- The elbow pivot of a palletizing robot: it joins the forearm's fork to the lower arm and to a levelling plate.
- Datum: the lower arm's mid-plane; near side negative.
- Fork: near ear, aluminium, −189 to −161, bored 60, with a machined face 100 across at the bottom of a recess. Far ear, 66 to 90, has a steel bush, 60 bore as fitted.
- Four tapered bearings 32010 (50 bore): cones from −148 to −128, −93 to −73, −51 to −31 and 31 to 51, with loose rings between them. A loose sleeve, 50 × 60, runs from 51 to 92.
- The whole stack must be clamped from the far side, within 115 of the datum.
- Seal for a 60 mm shaft at −156 to −149.
- A dust cap goes on the far end with one M8 screw.
- Load: 26 kN across the shaft, acting near −41, and up to 15 kN from the levelling plate, near −110.
- 300 a year.

The shaft goes in from the near side through everything, so its seats only step down. It is turned from 42CrMo4, and its seats are ground.

Bending peaks near −41. If both loads pull the same way, it is (26 kN × 134 + 15 kN × 65) × 121 / 255 = 2.1 kN·m. In the 50 mm section that is about 170 MPa, comfortable for this steel.

- A 96 mm head, 7 thick, stops on the near ear and fits in its recess.
- The ear's seat is 60.06, a firm press, as the ear is aluminium.
- The seal's track is 59.95, so it slips through that bore unmarked.
- The step to 50 at −148 is the stop for the first cone.
- The cones' seat is 49.99, so they slide and the clamping force reaches every one.
- The far end, from 86 to 105, takes an M50 × 1.5 thread for a standard lock nut.
- An M8 thread, 20 deep, in the end face holds the cap.

The part in build123d (millimetres):

```python
"""Elbow shaft."""

import math
from build123d import *

PITCH = {3: 0.5, 4: 0.7, 5: 0.8, 6: 1, 8: 1.25, 10: 1.5, 12: 1.75, 16: 2, 20: 2.5}
DRILL_POINT = 140
ALLOY_PRESS, SLIDE = 0.06, 0.01  # a large steel seat over its bore in aluminium; a shaft under the cones that a nut sets (h6)
TRACK = 0.05
ELBOW_BEARING, ELBOW_SEAL = (50, 80, 20), (60, 80, 7)  # 32010
PLATE_BEARINGS_AT = (-128, -93)
HOOD_NEAR = -189
NEAR_BOSS_IN = -161
FAR_BOSS_OUT = 90
ELBOW_NUT = (50, 70, 11)


def top(z, x=0, y=0):
    """A place on a face that looks along +Z."""
    return Pos(x, y, z)


def revolved(points, rounds=()):
    """A solid of revolution about Z from its half section (r, z); rounds: (index of a corner, radius)."""
    with BuildPart() as solid:
        with BuildSketch(Plane.XZ) as half:
            with BuildLine():
                Polyline(*points, close=True)
            make_face()
            for index, radius in rounds:
                if radius:
                    fillet(half.vertices().sort_by_distance((*points[index], 0))[0], radius)
        revolve(axis=Axis.Z)
    return solid.part


def stepped(start, *steps, edge=0.5, inside=False):
    """The contour (r, z) of a shaft or bore through steps (diameter, z where it ends), with its outer corners chamfered."""
    out, points, z = -1 if inside else 1, [], start
    for k, (d, end) in enumerate(steps):
        rises = [out * (d - steps[j][0]) / 2 if 0 <= j < len(steps) else math.inf for j in (k - 1, k + 1)]
        first, last = (min(edge, rise) for rise in rises)
        points += [(d / 2 - out * first, z), (d / 2, z + first)] if first > 0.1 else [(d / 2, z)]
        points += [(d / 2, end - last), (d / 2 - out * last, end)] if last > 0.1 else [(d / 2, end)]
        z = end
    return points


def turned(outer, inner=None):
    """A turned piece between an outer and an inner contour, both with z rising."""
    return revolved([*outer, *(inner[::-1] if inner else [(0, outer[-1][1]), (0, outer[0][1])])])


FEATURES = []


def machine(kind, cutter, **sizes):
    FEATURES.append(dict(kind=kind, places=Locations((0, 0, 0)).locations, **sizes))
    add(cutter, mode=Mode.SUBTRACT)


def point_of(d, angle=DRILL_POINT):
    return d / 2 / math.tan(math.radians(angle / 2))


def tapped(d, depth, pitch=None, deep=None):
    """A thread to depth, in a hole drilled two pitches deeper, or to deep."""
    pitch = pitch or PITCH[d]
    core, deep = round(d - pitch + 0.01, 1), deep or depth + 2 * pitch
    machine("tap", revolved([(0, -deep - point_of(core)), (core / 2, -deep), (core / 2, -depth), (d / 2, -depth), (d / 2, 0), (0, 0)]),
            d=d, depth=depth, pitch=pitch, core=core, deep=deep)


ELBOW_END = FAR_BOSS_OUT + 4 + ELBOW_NUT[2]


def elbow_shaft_contour():
    d = ELBOW_BEARING[0]
    return stepped(HOOD_NEAR - 7, (96, HOOD_NEAR), (ELBOW_SEAL[0] + ALLOY_PRESS, NEAR_BOSS_IN), (ELBOW_SEAL[0] - TRACK, PLATE_BEARINGS_AT[0] - ELBOW_BEARING[2]),
                   (d - SLIDE, FAR_BOSS_OUT - 4), (d, ELBOW_END), edge=1)


outer = elbow_shaft_contour()
inner = None
d = 8
depth = 20

with BuildPart() as pin:
    add(turned(outer, inner))
    with Locations(top(outer[-1][1])):
        tapped(d, depth)

result = pin.part
```
